Inside a magnetically coupled air slide, this tube holds the pressure while ring magnets on a piston pull a second set outside it. The inner steel rings are 14.3 mm across and the outer ones have a 17.3 mm bore; neither may touch. The piston needs 177 mm² of area. Its seals measure 15.5 mm across when free. Plastic rings of 16.7 mm bore slide along the outside at up to 400 mm/s. Two end plates stand 252 mm apart, each with a seat 16.7 mm across and 5 mm deep that contains an O-ring; separate shafts fix that distance. Proof pressure is 10.5 bar, in a dusty hall at -10 to 50 °C. The maker needs 3,000 a year.

The field has to pass through the wall, so the tube cannot be magnetic. Stainless 304 also gives a hard surface for the seals inside and the rings outside. I start from drawn tube, face and chamfer it, then grind the outside and polish.

177 mm² means a 15 mm bore. An outside of 16.6 mm leaves a 0.8 mm wall and 0.35 mm of air to the steel rings on each side. Hoop stress at proof pressure is 1.05 x 7.5 / 0.8 = 10 MPa, so the wall needs no more.

The length is 261.6 mm, 0.4 mm short of the two seat floors. The shafts therefore set the span, and the tube is never squeezed endways. Each end is tapered inside and out, 0.25 mm over 0.8 mm. This opens the mouth to 15.5 mm, so the free seal lip enters without being cut, and it eases the outside past the O-rings.

CAD program (build123d, mm):

```python
"""Cylinder tube."""

from build123d import *

STROKE = 190
BORE = 15
TUBE_D = 16.6
STOP_PROUD = 1  # of the plates' inner faces
BLOCK_L = 60
SPAN = STROKE + BLOCK_L + 2 * STOP_PROUD
TUBE_SEAT_DEPTH = 5
TUBE_PLAY = 0.4  # endways: the shafts set the span
TUBE_L = SPAN + 2 * TUBE_SEAT_DEPTH - TUBE_PLAY
TUBE_LEAD = (0.25, 0.8)  # across and along, for the seals


def half_section(points):
    """The half section of a round piece, from (radius, z) points."""
    with BuildSketch(Plane.XZ) as section:
        with BuildLine():
            Polyline(*points, close=True)
        make_face()
    return section.sketch


def tube_profile():
    across, along = TUBE_LEAD
    inner, outer = BORE / 2, TUBE_D / 2
    return [(inner + across, 0), (outer - across, 0), (outer, along), (outer, TUBE_L - along),
            (outer - across, TUBE_L), (inner + across, TUBE_L), (inner, TUBE_L - along), (inner, along)]


with BuildPart() as tube:
    revolve(half_section(tube_profile()), Axis.Z)

result = tube.part
```
